- Keeps a toothed belt from running off the open end of a motor pulley, and covers the clamping bush in the pulley.
- The pulley measures 80.1 mm over its teeth. The bush lies flush in its open face, 57 mm across, with a 35 mm bore. The belt's back stands about 2.5 mm above the teeth.
- Held by one M10 cap screw in the motor shaft's end, which lies 0.2 mm inside the pulley's face.
- The case's lid is 18 mm from the pulley's face. The case's wall is 7 mm outside the teeth, and the motor may shift 2 mm toward it.
- Turns at up to 3,000 rpm, in a closed case.
- Must come off to reach the bush's set screws.
- 18 a year.

This is a plain disc, so it is laser-cut from S235 sheet and needs no turning.

Its diameter is 86 mm. That stands 3 mm above the teeth, just over the belt's back, so a wandering belt meets an edge that it can't climb. It also leaves 4 mm to the case's wall, or 2 when the motor is shifted fully that way.

The 11 mm hole clears the M10 screw. As the shaft ends 0.2 mm short, the disc seats on the pulley and its bush first. Over the bush's 35 mm bore it yields at roughly 17 kN, and an M10 screw at full torque pulls with more than 25 kN. So the disc bows by those 0.2 mm and then rests on the shaft too. That does no harm: it still presses on the bush, and its rim lifts by less than 0.5 mm.

The lid limits the thickness: 4 mm of disc and 10 mm of screw head leave 4 mm of the 18.

The part in CadQuery (millimetres):

```python
"""Ram motor belt flange."""

from math import pi
import cadquery as cq

CLEAR = {3: 3.4, 5: 5.5, 6: 6.6, 8: 9, 10: 11, 12: 13.5, 20: 22}

belt_pitch, pitch_line = 8, 0.686  # HTD 8M
end_screw = 10
motor_teeth = 32
motor_pulley = motor_teeth * belt_pitch / pi - 2 * pitch_line

FLANGE_T = 4
FLANGE_OVER = 3

d = motor_pulley

result = (
    cq.Workplane("XY")
    .circle(round(d + 2 * FLANGE_OVER) / 2)
    .circle(CLEAR[end_screw] / 2)
    .extrude(FLANGE_T)
)
```
